- Purpose: carry a drone's pusher motor at the end of its tail cone and let cooling air out past it.
- Datum: the motor's axis.
- Motor, on the front face: four M4 threads on a 30 mm circle at 45° to upright, base 58 mm in diameter, 12 mm shaft passing aft.
- Tail ring: a recess 86.4 mm in diameter and 3 mm deep, open aft, with four M3 threads on a 76 mm circle, also at 45°. Its bore is 66 mm. Air slots run through the seat above, below and at the sides, 10 mm wide on a 35 mm radius, with 52° between the centres of their round ends; the one below is widened for the lead duct.
- A lead duct is held under the motor by two M3 screws, 35.5 mm below the axis and 13.5 mm to each side.
- Loads: 85 N of thrust, forward; 3.5 N m of torque.
- Warm air, rain from behind.
- Volume: 60 a year.

Thrust pushes the plate forward into its recess, so the seat takes the thrust, and the four outer screws hold it there and take the torque. A flat disc is enough. I cut it by laser from 3 mm aluminium 6061-T6, which also draws heat from the motor.

It is 86 mm across, 0.4 mm under the recess. The shaft has a 14 mm hole.

Air can leave only outside the motor's 58 mm base. Three curved slots, 10 mm wide on a 35 mm radius, lie above and at the sides. The slot below is cut short to 17 mm; at full length it would run through the duct's screws.

Between the upper slots the spokes are 12.8 mm wide. Each carries about 21 N over 23 mm, so 0.49 N m on 19 mm³, or 25 MPa. All screws line up with the spokes at 45°, except the duct's two.

CAD program (CadQuery, mm):

```python
"""Firewall. The origin lies on the motor's axis in the front face; x runs up and z aft."""

import math
import cadquery as cq

M3_HOLE, M4_HOLE = 3.4, 4.5  # ISO 273, medium
MOTOR_PCD = 30
FIREWALL_D = 86
FIREWALL_T = 3
FIREWALL_PCD = 76
VENT_W, VENT_R, VENT_ARC, SHAFT_HOLE = 10, 35, 52, 14  # the vents lie outside the motor's base
GUIDE_SCREWS = [(-35.5, -13.5), (-35.5, 13.5)]
LOW_VENT_ARC = 12


def ring_of(pcd, count=4, start=45):
    return [(pcd / 2 * math.cos(a), pcd / 2 * math.sin(a)) for a in (math.radians(start + 360 * k / count) for k in range(count))]


def vent(angle, radius=VENT_R, width=VENT_W, arc=VENT_ARC):
    inner, outer = radius - width / 2, radius + width / 2
    c, s = math.cos(math.radians(arc / 2)), math.sin(math.radians(arc / 2))
    return (
        cq.Workplane("XY")
        .moveTo(outer * c, -outer * s)
        .threePointArc((outer, 0), (outer * c, outer * s))
        .tangentArcPoint((inner * c, inner * s), relative=False)
        .threePointArc((inner, 0), (inner * c, -inner * s))
        .tangentArcPoint((outer * c, -outer * s), relative=False)
        .close()
        .extrude(FIREWALL_T)
        .rotate((0, 0, 0), (0, 0, 1), angle)
    )


result = cq.Workplane("XY").circle(FIREWALL_D / 2).circle(SHAFT_HOLE / 2).extrude(FIREWALL_T)
for angle, arc in ((0, VENT_ARC), (90, VENT_ARC), (270, VENT_ARC), (180, LOW_VENT_ARC)):
    result = result.cut(vent(angle, arc=arc))

for points, d in (
    (GUIDE_SCREWS, M3_HOLE),
    (ring_of(MOTOR_PCD), M4_HOLE),
    (ring_of(FIREWALL_PCD), M3_HOLE),
):
    result = result.cut(cq.Workplane("XY").pushPoints(points).circle(d / 2).extrude(FIREWALL_T))
```
